The side arm of a paving clamp pushes stones with a long rail. Two posts join the rail to the arm, and this is one of them.
- The rail's backing is a tube, 50 mm high and 30 mm deep. The post is joined for good to its 30 mm deep edge, which is the datum.
- The arm offers a flat 8 mm plate, 36 mm wide, with two M10 bolts 26 mm apart. In the near setting they lie 33 and 59 mm from the datum.
- A second setting must put the rail 26 mm farther out.
- The stones push back with 3.3 kN on each post, square to the arm's plate, 25 mm beyond the datum.
- Outdoor use; spanner work on site.
- 1,200 a year.

In the far setting the stones' push acts 84 mm from the nearest bolt: 3.3 kN x 84 mm = 277 N m. A flat strip of 45 x 4 mm would see 2,300 MPa, so the post needs depth.

I fold it from 4 mm S355 into a channel, 45 mm wide and 30 mm deep. At a bolt hole its section still has about 1,540 mm³, which brings the stress to about 180 MPa. The 30 mm depth also matches the backing tube. The tube's corners are rounded to 6 mm, though, so the flanges sit on the middle 18 mm of its edge, and the web stands over a gap of 0.3 mm at its inside and 6 mm at its outside. The weld must run along the web too and fill this gap, and be ground flush with the tube's face there, because the rail lies against it.

Three 11 mm holes run along the web at 33, 59 and 85 mm. Two neighbouring ones are used at a time, and moving by one hole gives the 26 mm step. At 115 mm long the post reaches 30 mm past the last hole. The flanges leave 37 mm between them, enough for a socket on an M10 bolt head; a flat spanner can hold the head there, but has no room to turn it.

The model, in FreeCAD:

```python
"""Rail post. The datum, the backing tube's edge, is z = 0, and the post runs from it toward -z. RAIL_UP and CHANNEL_BOLTS count from the arm's pivot, 285 mm below the datum."""

import FreeCAD as App
import Part
from FreeCAD import Vector

RAIL_UP = 310
RAIL = (50, 30, 3)
POST_CHANNEL, POST_CHANNEL_L, CHANNEL_BOLTS = (45, 30, 4), 115, (226, 252)
CLEAR = {6: 6.6, 8: 9, 10: 11, 12: 13, 16: 17}


def rounded_block(width, back, front, length, r):
    """A block from z = 0 down, with its two upright edges at y = front rounded."""
    block = Part.makeBox(width, front - back, length, Vector(-width / 2, back, -length))
    edges = [e for e in block.Edges
             if abs(e.CenterOfMass.y - front) < 1e-6 and abs(e.CenterOfMass.z + length / 2) < 1e-6]
    return block.makeFillet(r, edges)


w, h, t = POST_CHANNEL
top = RAIL_UP - RAIL[0] / 2
part = rounded_block(w, -h, 0, POST_CHANNEL_L, 2 * t).cut(rounded_block(w - 2 * t, -h, -t, POST_CHANNEL_L, t))
for k in range(-1, 2):  # two depths
    z = CHANNEL_BOLTS[0] + k * (CHANNEL_BOLTS[1] - CHANNEL_BOLTS[0]) - top
    part = part.cut(Part.makeCylinder(CLEAR[10] / 2, t, Vector(0, 0, z), Vector(0, -1, 0)))

result = part
Part.show(result)
```
